The moving jaw of a spring-loaded phone holder, for phones 65 to 76 mm wide and up to 10 mm thick.

Datum: depth from the phone's back, positive away from the phone; y along the slide and z across it, from the swivel's axis.

- Fixed jaw's face at y = 37. Each jaw gets a rubber pad 1.5 mm thick.
- Channel in the holder: mouth at y = -23.5, closed end at y = 34.4, 22.4 mm wide, from 1.5 to 7.4 mm deep.
- Two posts, 4.3 mm across, stand in it at y = -9, z = ±5.7; they may serve as stops. Two more stand at y = 30.8, z = ±5.7. From 1.5 to 3 mm deep, all four are 6.1 mm across.
- Extension spring, 5.2 mm across, 4.45 mm deep on the middle line. Its far post is at y = 30.5; the hooks need 59.1 mm between posts at a 71 mm opening.
- Pull up to 20 N.
- The phone mustn't fall forward out of the jaws.
- One a product, 30,000 a year.

The pull acts in the channel but the phone pushes back at the finger, about 10 mm away, so the jaw wants to tip. Two long rails prevent that: they reach to y = 16 and still have 26 mm in the channel at full opening. 20 N x 10 mm / 26 mm is only 8 N on their ends.

It is one ABS moulding. The finger is 4.3 mm thick and 26 mm wide. Its lip begins 11.8 mm in front of the phone's back and reaches 2.4 mm inward, 0.9 mm past the pad.

A 2.4 mm post at y = -31 takes the spring's hook, with a rib behind it. Lugs between the rails meet the holder's posts after 13.5 mm of opening; the finger's back meets the mouth after 13.5 mm of closing. That gives about 58 to 85 mm between pads.

The part in FreeCAD (millimetres):

```python
"""Sliding jaw. The phone's back lies on x = -19 and +x points away from the phone, so depth = x + 19."""

import math

import FreeCAD as App
import Part
from FreeCAD import Vector

DRAFT = 0.7  # degrees, on deep moulded faces
WALL = 1.8
BOSS_D = 4.4
CLAMP_BACK = -9.8
CLAMP_EDGE = 3.2
CLAMP_FACE = -19
CLAMP_W = 26
JAW_Y, JAW_T, JAW_TIP, LIP = 37, 4.3, -32.3, (1.5, 2.4)  # a phone of 12 in its case lies behind the lips
JAW_STROKE = 13.5  # each way: phones of 58 to 85
CLAMP_COVER_T = 1.5
CLAMP_SCREWS = [(y, s * 5.7) for y in (-9, 30.8) for s in (-1, 1)]
HOOKS, HOOK_POST_D, CLAMP_SPRING_X = (-31, 30.5), 2.4, -14.55
CLAMP_SPRING_D = 5.2


def slope(degrees):
    return math.tan(math.radians(degrees))


def pad(ys, zs, start, end, taper=0):
    """A rectangle that spans ys and zs, extruded along x; taper narrows it toward its end."""
    wires = []
    for x, inset in ((start, 0), (end, abs(end - start) * slope(taper))):
        y0, y1 = ys[0] + inset, ys[1] - inset
        z0, z1 = zs[0] + inset, zs[1] - inset
        corners = [Vector(x, y0, z0), Vector(x, y1, z0), Vector(x, y1, z1), Vector(x, y0, z1)]
        wires.append(Part.makePolygon(corners + corners[:1]))
    return Part.makeLoft(wires, True, True)


def either(span):
    """A span and its mirror image."""
    return [tuple(span), (-span[1], -span[0])]


CLAMP_SEAM = CLAMP_BACK - CLAMP_EDGE
CLAMP_FLOOR = CLAMP_BACK - WALL
CLAMP_INSIDE = CLAMP_W / 2 - WALL
CHANNEL_END = JAW_Y - LIP[1] - 0.2  # clear of the lip


def jaw(side, start):
    """The clamp's round-edged back from y = start to one end, with the lipped finger there."""
    w, out = CLAMP_W / 2, JAW_Y + JAW_T

    def plan(x, inset=0):
        """The outline at x, with its two outer corners rounded."""
        near, far, h, r = start + inset, out - inset, w - inset, 3.3 - inset
        k = r * (1 - math.sqrt(0.5))

        def p(y, z):
            return Vector(x, side * y, z)

        curves = [
            Part.LineSegment(p(near, -h), p(far - r, -h)),
            Part.Arc(p(far - r, -h), p(far - k, k - h), p(far, r - h)),
            Part.LineSegment(p(far, r - h), p(far, h - r)),
            Part.Arc(p(far, h - r), p(far - k, h - k), p(far - r, h)),
            Part.LineSegment(p(far - r, h), p(near, h)),
            Part.LineSegment(p(near, h), p(near, -h)),
        ]
        return Part.Wire([c.toShape() for c in curves])

    def rim(shape, x, gap):
        """The edges at x, except the one at the start."""
        return [
            e for e in shape.Edges
            if abs(e.CenterOfMass.x - x) < 0.01 and abs(e.CenterOfMass.y - side * start) > gap
        ]

    inset = (CLAMP_SEAM - JAW_TIP) * slope(DRAFT)
    part = Part.makeLoft([plan(CLAMP_SEAM), plan(JAW_TIP, inset)], True, True)
    part = part.makeChamfer(0.7, rim(part, JAW_TIP, 1))

    back = Part.Face(plan(CLAMP_SEAM)).extrude(Vector(CLAMP_EDGE, 0, 0))
    back = back.makeFillet(CLAMP_EDGE - 0.1, rim(back, CLAMP_BACK, 0.01))

    lip = JAW_TIP + LIP[0]
    corners = [
        Vector(x, side * y, -w)
        for x, y in (
            (CLAMP_FACE, -60),
            (CLAMP_FACE, JAW_Y),
            (lip, JAW_Y),
            (lip - 0.3, JAW_Y - LIP[1]),
            (lip - 1, JAW_Y - LIP[1]),
            (JAW_TIP, JAW_Y - LIP[1] + 0.5),
            (JAW_TIP - 1, JAW_Y - LIP[1]),
            (JAW_TIP - 1, -60),
        )
    ]
    phone = Part.Face(Part.makePolygon(corners + corners[:1])).extrude(Vector(0, 0, 2 * w))
    return part.fuse(back).cut(phone)


def hook_rib(ys, floor):
    """Backs a spring post up to its hook"""
    return pad(ys, (-0.9, 0.9), floor, CLAMP_SPRING_X + 0.4, DRAFT)


back, bar, rail = CLAMP_FLOOR - 0.15, CLAMP_SCREWS[0][0] + BOSS_D / 2 + JAW_STROKE, CLAMP_INSIDE - 0.15
front = CLAMP_FACE + CLAMP_COVER_T + 0.15

slider = jaw(-1, JAW_Y - LIP[1] - 0.5)
slider = slider.cut(pad((-JAW_Y, -JAW_Y + 5), (-14, 14), CLAMP_FACE - 0.5, 0))

tongue = []
for zs in either((rail - 2.1, rail)):  # the tongue's rails
    tongue.append(pad((-JAW_Y - 1, 16), zs, back, front, DRAFT))
tongue.append(pad((-JAW_Y - 1, HOOKS[0] + HOOK_POST_D / 2 - 0.1), (1 - rail, rail - 1), back, CLAMP_SEAM))  # root
for zs in either((CLAMP_SPRING_D / 2 + 1, rail - 1)):  # lugs that stop the jaw when open
    tongue.append(pad((bar, bar + 6), zs, back, CLAMP_SEAM))
tongue.append(pad((-JAW_Y - 1, -CHANNEL_END + 0.1), (-1.4, 1.4), back, front, DRAFT))  # gusset
post_r, post_h = HOOK_POST_D / 2, back - front
tongue.append(
    Part.makeCone(post_r, post_r - post_h * slope(DRAFT), post_h, Vector(back, HOOKS[0], 0), Vector(-1, 0, 0))
)
tongue.append(hook_rib((-CHANNEL_END - 0.2, HOOKS[0]), back))

result = slider.multiFuse(tongue).removeSplitter()
Part.show(result)
```
